Background: a circuit breaker must show its face through a window in an instrument's front panel, but it clips to a standard rail. This part holds the rail behind the panel. 500 a year.

Datum: the panel's rear face, at the window's centre.

- The rail is 64 mm long and lies across. Its back must be 72 mm behind the panel. Two M4 screws hold it, 52 mm apart.
- The breaker is 35.6 wide and 85 high. Wires enter its top and bottom ends, which must stay free.
- The panel has four M4 studs on 120 x 32 mm, each with a collar 5.5 in diameter and 1 high. Their flange nuts are 10 mm across and need a socket.
- The breaker's face must be adjustable by a few tenths in the window.
- Free space: 140 wide, 70 high.
- The lever is worked with 15 N. Indoors, dry.

Folded sheet spans the 72 mm between panel and rail in one piece, and at 500 a year it needs no tool of its own. I make it a hat: a crown for the rail, two legs, and two ears on the panel. Galvanised steel 2 mm thick is stiff enough that 15 N on the lever doesn't matter, and it needs no paint.

The legs are 100 mm apart outside. That leaves 10 mm from each leg to the stud's centre, enough for a socket on the flange nut, and 96 mm inside for the 64 mm rail. The ears are 18 mm wide, so the whole is 136 mm.

At 50 mm high, the hat covers only the middle of the breaker, and its 85 mm length stands out above and below for the wires. Stud holes of 6.5 mm clear the 5.5 mm collars by 0.5 mm all round, which is the adjustment. Two 5.4 mm holes in the crown take clinch nuts, so the rail is screwed on from the front with nothing to hold behind.

The model, in build123d:

```python
"""Breaker bracket."""

from build123d import *

END_T = 2.5
BREAKER_PROUD = 1
BREAKER_D = 68
RAIL_H = 7.5
RAIL_SHORT = 64
RAIL_END = 6
BRACKET_W, BRACKET_H, BRACKET_EAR, BRACKET_STUDS, STUD_HOLE = 100, 50, 18, (120, 32), 6.5
BRACKET_D = BREAKER_D + RAIL_H - BREAKER_PROUD - END_T
STEEL_T, BEND_R = 2, 2
CLINCH_HOLE = {3: 4.2, 4: 5.4}
CUT, SIDES = Mode.SUBTRACT, (-1, 1)


def folded(points, thickness=STEEL_T, radius=BEND_R):
    """The section of bent sheet whose middle runs through the points."""
    with BuildSketch(Plane.XZ) as sketch:
        with BuildLine():
            FilletPolyline(*points, radius=radius + thickness / 2)
        trace(line_width=thickness)
    return sketch.sketch


def pair(pitch, at=(0, 0)):
    return [(at[0] + s * pitch / 2, at[1]) for s in SIDES]


def four(pitches, at=(0, 0)):
    return [(at[0] + s * pitches[0] / 2, at[1] + t * pitches[1] / 2) for s in SIDES for t in SIDES]


def drill(points, d, start, end):
    """Holes along z in the piece that is being built."""
    with Locations(*[(x, y, (start + end) / 2) for x, y in points]):
        Cylinder(d / 2, abs(end - start), mode=CUT)


def hat_section(width, depth, ear):
    """Its ears lie on z = 0, and the inside of its crown a depth below."""
    end, leg, mid = width / 2 + ear, (width - STEEL_T) / 2, STEEL_T / 2
    return folded([(-end, -mid), (-leg, -mid), (-leg, -depth - mid), (leg, -depth - mid), (leg, -mid), (end, -mid)])


with BuildPart() as bracket:
    extrude(hat_section(BRACKET_W, BRACKET_D, BRACKET_EAR), BRACKET_H / 2, both=True)
    drill(four(BRACKET_STUDS), STUD_HOLE, -STEEL_T, 0)
    drill(pair(RAIL_SHORT - 2 * RAIL_END), CLINCH_HOLE[4], -BRACKET_D - STEEL_T, -BRACKET_D)

result = bracket.part
```
